Wire wound tightly on a magnetic steel ring strains it and spoils a meter's accuracy. This part and a second one enclose the ring of a current transformer and keep the wire off it; 20,000 are needed a year.

- The steel ring is 57 mm in the bore, 96 mm outside and 38 mm wide, and weighs 1.3 kg.
- A 1 mm sponge ring, 59 to 94 mm in diameter, lies flat at each end of the steel. It should be squeezed by about 30%.
- Forty turns of two 1.25 mm enamelled wires go over the closed pair. They may not bend tighter than twice the wire's diameter.
- Wire to steel is tested at 2.5 kV.
- The closed pair has a room from 51.6 to 102 mm in diameter and 43.4 mm long.
- Varnish and potting resin must stay out. One tool is to make all of them.

Parting the enclosure at mid-width makes both halves the same, so one injection mould serves. Each is a ring-shaped trough in PBT-GF30 V0, 21.2 mm high with 1.5 mm walls. The two meet rim on rim and are glued there. The winding's pull then runs through the plastic walls, and the joint keeps varnish out.

Inside, 0.7 mm remains between steel and floor, which squeezes the 1 mm sponge by 30%. At the sides the steel has 0.7 mm at the rim and about 0.5 mm near the floor, because the walls lean by 0.5° to leave the mould.

The outer edges at the floor are rounded to 2.5 mm, two wire diameters, so the wire bends without damage. The inner corners have a 1 mm radius, which keeps the wall even and stays clear of the sponge. A closed pair is 42.4 mm long and 100.4 mm outside, with a 52.6 mm bore.

CAD program (FreeCAD, mm):

```python
"""Core cup. A ring trough with its floor on z = 0; two of them meet rim on rim, and keep the winding's pull off the core."""

import math

import FreeCAD as App
import Part
from FreeCAD import Vector

FINE_DRAFT = 0.5
CORE_BORE, CORE_OUTSIDE, CORE_WIDTH = 57, 96, 38  # 7 cm2 of steel, 0.1 T at 2.5 VA and 60 Hz
CUP, CUP_EDGE, BED = 1.5, 2.5, 0.7  # wall, a corner of two wire diameters, room all round the core
CORE_MEAN, CORE_BUILD = (CORE_OUTSIDE + CORE_BORE) / 4, (CORE_OUTSIDE - CORE_BORE) / 2

height, width = CUP + BED + CORE_WIDTH / 2, CORE_BUILD + 2 * BED

# half widths of the section at the rim and at the floor
slope = math.tan(math.radians(FINE_DRAFT))
outer_rim, inner_rim = width / 2 + CUP, width / 2
outer_floor = outer_rim - height * slope
inner_floor = inner_rim - (height - CUP) * slope

section = Part.makePolygon([
    Vector(CORE_MEAN - outer_rim, 0, height),
    Vector(CORE_MEAN - inner_rim, 0, height),
    Vector(CORE_MEAN - inner_floor, 0, CUP),
    Vector(CORE_MEAN + inner_floor, 0, CUP),
    Vector(CORE_MEAN + inner_rim, 0, height),
    Vector(CORE_MEAN + outer_rim, 0, height),
    Vector(CORE_MEAN + outer_floor, 0, 0),
    Vector(CORE_MEAN - outer_floor, 0, 0),
    Vector(CORE_MEAN - outer_rim, 0, height),
])
cup = Part.Face(section).revolve(Vector(0, 0, 0), Vector(0, 0, 1), 360)


def circles_at(shape, z):
    return [e for e in shape.Edges if isinstance(e.Curve, Part.Circle) and abs(e.CenterOfMass.z - z) < 1e-4]


cup = cup.makeFillet(CUP_EDGE - CUP, circles_at(cup, CUP))
cup = cup.makeFillet(CUP_EDGE, circles_at(cup, 0))

result = cup
Part.show(result)
```
